Top of a small box on a field rover's corner; it holds the emergency stop button. Four a year. Datum: the box's centre and its rim.

- Box: 50 x 50 mm outside, 43 mm inside, 22 mm deep below the rim. A tongue 46.5 mm square stands 1.5 mm above the rim. On it lies a 2 mm foam gasket, to be squeezed to 1.4 mm.
- Two 2.3 mm holes for 2.9 x 16 tapping screws at (19.5, -19.5) and (-19.5, 19.5).
- Button: 22.3 mm panel hole in the middle, panel 1 to 5 mm thick, with a 28 mm collar above and a ring nut below. It reaches 27 mm below the panel's face, and its cable needs 5 mm under that.
- People strike the button with up to 300 N.
- Rain, sun and mud; screw heads must not catch a sleeve.

For four a year a mould is out of the question, and the inside has steps and bosses that are slow to mill. I print it in PA12 powder and paint it, which closes the pores.

Height comes from the button. 22 mm of box and 13 mm of cover, less 27, leave 8 mm for the cable. The top is 3 mm thick.

The underside is recessed by 2.9 mm: the 1.5 mm tongue plus 1.4 for the gasket. So the cover's edge lands on the box's rim just as the foam reaches its set, and a blow goes from rim to rim and not into the foam. The rim has over 200 mm² of contact, so 300 N is under 2 MPa there; the top itself should be tested. The recess is 0.6 mm wider than the tongue, for the print's tolerance.

Two 9 mm bosses carry the screws, whose heads sit in pockets 6 mm deep.

The model, in CadQuery:

```python
"""Stop cover."""

import cadquery as cq

WALL = 3
BOX = 50
COVER_H = 13
BOX_WALL = 3.5
BOX_R = 3
TONGUE_H = 1.5
BOX_GASKET_GAP = 1.4
PRINT_PLAY = 0.6
COVER_SCREWS, BOSS_D, COVER_SEAT = [(19.5, -19.5), (-19.5, 19.5)], 9, 7
BUTTON_HOLE = 22.3


def box_room(height, size=BOX - 2 * BOX_WALL):
    bosses = cq.Workplane("XY").pushPoints(COVER_SCREWS).circle(BOSS_D / 2).extrude(height)
    return cq.Workplane("XY").rect(size, size).extrude(height).cut(bosses)


recess = (
    cq.Workplane("XY")
    .rect(BOX - BOX_WALL + PRINT_PLAY, BOX - BOX_WALL + PRINT_PLAY)
    .extrude(TONGUE_H + BOX_GASKET_GAP)
    .edges("|Z")
    .fillet(BOX_R - 1)
)

cover = (
    cq.Workplane("XY")
    .rect(BOX, BOX)
    .extrude(COVER_H)
    .edges("|Z")
    .fillet(BOX_R)
    .faces(">Z")
    .edges()
    .fillet(1)
    .faces("<Z")
    .edges()
    .chamfer(0.3)
    .cut(recess)
    .cut(box_room(COVER_H - WALL))
)

result = (
    cover.faces(">Z")
    .workplane(origin=(0, 0, COVER_H))
    .hole(BUTTON_HOLE)
    .pushPoints(COVER_SCREWS)
    .cboreHole(3.2, 6.2, COVER_H - COVER_SEAT)
)
```
